- Purpose: cover the edge of a load wheel's tread from the outer side, where the wheel rises out of a truck's leg and a shoe could be caught.
- Datum: the wheel's axis and its mid-plane. The tyre is 285 mm in diameter and 75 mm wide.
- The leg's flat top lies 87.5 mm above the axis.
- A bent sheet guard, 3 mm thick, already arches over the tread. Its inner radius is 147.5 mm over 48° to each side of the top, and its outer edge lies 52 mm from the mid-plane. The cheek joins that edge.
- Nothing may stand more than 60 mm outside the mid-plane.
- Loads: knocks from shoes and brooms. Paper dust is about.
- Two per truck, 80 a year.

What needs hiding is the 5 mm gap between tread and guard, where something could be drawn in. A crescent does that and leaves the rest of the wheel open to view.

I cut it from 3 mm S235, the guard's own thickness, so the two weld evenly. The outer radius is 150 mm, half a millimetre inside the guard's outer face, which leaves an edge for the bead. The inner radius is 129 mm, so the crescent overlaps the tyre's side by 13.5 mm.

It lies flat against the guard's edge, from 52 to 55 mm off the mid-plane. That keeps it 14.5 mm from the tyre and inside the 60 mm limit. The lower ends stop 1 mm above the level of the leg's flat top, and nearly 3 mm or more above its rounded edge, so the guard's feet seat first and the cheek never props it up.

CAD program (FreeCAD, mm):

```python
"""Guard cheek.

The origin lies level with the leg's top, 87.5 mm above the wheel's axis. Y points up;
Z runs through the sheet from one of its faces, not from the wheel's mid-plane.
"""

import FreeCAD as App
import Part
from FreeCAD import Vector

CLEARANCE = 50
LEG_H = 180
LEG_TOP = CLEARANCE + LEG_H
WHEEL_D = 285
AXLE_Z = WHEEL_D / 2
GUARD_R = 149
GUARD_T = 3
GUARD_L = 350

axle = Vector(0, AXLE_Z - LEG_TOP, 0)
ring = Part.makeCylinder(GUARD_R + 1, GUARD_T, axle).cut(
    Part.makeCylinder(GUARD_R - 20, GUARD_T, axle)
)
cheek = ring.common(Part.makeBox(GUARD_L, GUARD_R, GUARD_T, Vector(-GUARD_L / 2, 1, 0)))

result = cheek
Part.show(result)
```
